Please design the side plate of a hinged arm that carries a drive wheel and a castor under a 500 kg rack robot. Datum: the floor under the axle; x forward, z up.

- Wheel gearbox: pilot 90, eight M6 on a 106 circle, at (0, 100).
- Pivot: a bearing boss with a 32 spigot, welded in at (-175, 57). Swing 2 degrees each way, stopped by a fixed 18 mm screw head at (-97, 93).
- Castor: hangs at x = -265 from a 10 mm seat whose underside is at z = 98, and whose tab, 50 wide, is welded into the plate. Its axis is 41 inboard of the plate's middle. The 75 mm wheels swivel freely and trail by 20.
- A second arm presses a 16 mm buffer down at x = -8, z = 162, and starts at x = 72.
- The floor pan's top is at z = 23.

The castor takes 2.2 kN up and, on a 10 mm step, 2.0 kN horizontally; allow 1.5 for shock. 600 a year, left and right alike.

The castor's neck decides the steel. Beside the castor seat's tab, at x = -240, its section is 44 deep, and I make the plate 10 thick. On a step the forces act at the castor's axle, 45 behind that section and 64.5 under its middle. They give 228 N m in the plate's plane, or 71 MPa. The horizontal push, 41 mm to one side, adds 82 N m across the thickness, or 112 MPa. The upward load, as far to one side, twists the neck with 90 N m, or 72 MPa in shear. If all three peaked at one point, they would make √(183² + 3 × 72²) = 222 MPa. Times 1.5 that is 333 MPa, so S235 would yield and S355 holds, by 22 MPa.

The outline is laser cut. The 90 mm seat is bored after boss and castor seat are welded in. The face that the gearbox's flange bears on is skimmed in the same clamping, square to the pivot's bore, so that the wheel's axis is parallel to the pivot. Both edges of the seat are chamfered, because left and right take the gearbox from opposite faces.

The top is level at 162 where the buffer bears. The nose has a radius of 55 and ends at x = 62, 10 short of the other arm. The underside stays at 34, so it clears the floor pan through the swing. A hollow of R40 leads from pivot to castor without a sharp notch. The stop hole is 24 wide: 3 mm of play at 86 mm gives the 2 degrees.

The part in build123d (millimetres):

```python
"""Bogie plate. Lies flat: its y is the robot's height. The second arm's buffer bears on its crown, over the axle."""

import math
from build123d import *

SIDES = (1, -1)
FLIP = Rot(180, 0, 0)
WEB_T = 10
TAB_PLAY = 0.2
WHEEL_D = 200
AXLE_Z = WHEEL_D / 2
REDUCER_PILOT = 90
REDUCER_PCD = 106
PIVOT_X = 175
PIVOT_Z = 57
ARM_T = 10
ARM_WAIST, ARM_END, ARM_HEEL, ARM_FILLET = 134, (80, 118), 23, 12  # top at the pivot; bottom and top at the castor; reach under the pivot
ARM_NECK_R = 40  # the hollow between pivot and castor
BOGIE_ROUND, BOGIE_NOSE, BOGIE_CROWN, BOGIE_LEAD_IN = 62, 55, 60, 0.8  # reach round the axle; radius in front; level top behind the axle
ROCKER_KNEE = 135
BOSS_SPIGOT = 32
ARM_STOP_HOLE = 24
ARM_STOP_REACH = 86
ARM_STOP_ANGLE = 25
SEAT_W, SEAT_TAB = 80, 50
CASTOR_X = 265
CASTOR_H = 98


def polar(radius, angle):
    return radius * math.cos(math.radians(angle)), radius * math.sin(math.radians(angle))


def circle_of(diameter, count, start=0):
    return [polar(diameter / 2, start + k * 360 / count) for k in range(count)]


def bores(groups, depth=None):
    """Holes along z: pairs of places and a diameter."""
    tools = [Pos(p) * Cylinder(d / 2, 2 * (depth or 500), mode=Mode.PRIVATE) for places, d in groups for p in places]
    return Compound(tools)


PIVOTS = [(s * PIVOT_X, PIVOT_Z) for s in SIDES]
ARM_STOPS = [(x + u, z + v) for (x, z), (u, v) in zip(PIVOTS, (polar(ARM_STOP_REACH, angle) for angle in (180 - ARM_STOP_ANGLE, ARM_STOP_ANGLE)))]
REDUCER_SCREWS = circle_of(REDUCER_PCD, 8, 22.5)
BOGIE_TAPS = [(x, y + AXLE_Z) for x, y in REDUCER_SCREWS]
CROWN_Z, ARM_TIP = AXLE_Z + BOGIE_ROUND, CASTOR_X + SEAT_W / 2
ARM_NECK = (ARM_TIP - SEAT_W - 10, ARM_END[0])
ARM_OUTLINE = [(PIVOT_X - ARM_HEEL, PIVOT_Z - ARM_HEEL), (PIVOT_X + ARM_HEEL, PIVOT_Z - ARM_HEEL), ARM_NECK, (ARM_TIP, ARM_END[0]), (ARM_TIP, ARM_END[1])]


def arm_openings(end):
    """For the castor seat's tab, the boss and the stop screw's head, in the front (0) or the rear (1) arm."""
    with BuildSketch() as openings:
        with Locations((SIDES[end] * CASTOR_X, CASTOR_H + WEB_T / 2)):
            Rectangle(SEAT_TAB + TAB_PLAY, WEB_T + TAB_PLAY)
        for centre, diameter in ((PIVOTS[end], BOSS_SPIGOT + TAB_PLAY), (ARM_STOPS[end], ARM_STOP_HOLE)):
            with Locations(centre):
                Circle(diameter / 2)
    return openings.sketch


neck = (-ARM_NECK[0], ARM_NECK[1])
with BuildPart() as plate:
    with BuildSketch() as outline:
        Polygon((BOGIE_ROUND, PIVOT_Z - ARM_HEEL), (BOGIE_ROUND, CROWN_Z), (-BOGIE_CROWN, CROWN_Z), (-ROCKER_KNEE, ARM_WAIST),
                *[(-x, y) for x, y in ARM_OUTLINE[:0:-1]], align=None)
        fillet(outline.vertices().group_by(Axis.X)[-1], BOGIE_NOSE)
        fillet([v for v in outline.vertices() if v.X < 0 and math.dist((v.X, v.Y), neck) > 1], ARM_FILLET)
        fillet(outline.vertices().sort_by_distance(neck)[0], ARM_NECK_R)
        add(arm_openings(1), mode=Mode.SUBTRACT)
    extrude(amount=ARM_T)
    add(bores([(BOGIE_TAPS, 6), ([(0, AXLE_Z)], REDUCER_PILOT)]), mode=Mode.SUBTRACT)
    with Locations(Pos(0, AXLE_Z, ARM_T), Pos(0, AXLE_Z, 0) * FLIP):
        CounterSinkHole(REDUCER_PILOT / 2, REDUCER_PILOT / 2 + BOGIE_LEAD_IN, ARM_T, 90)

result = plate.part
```
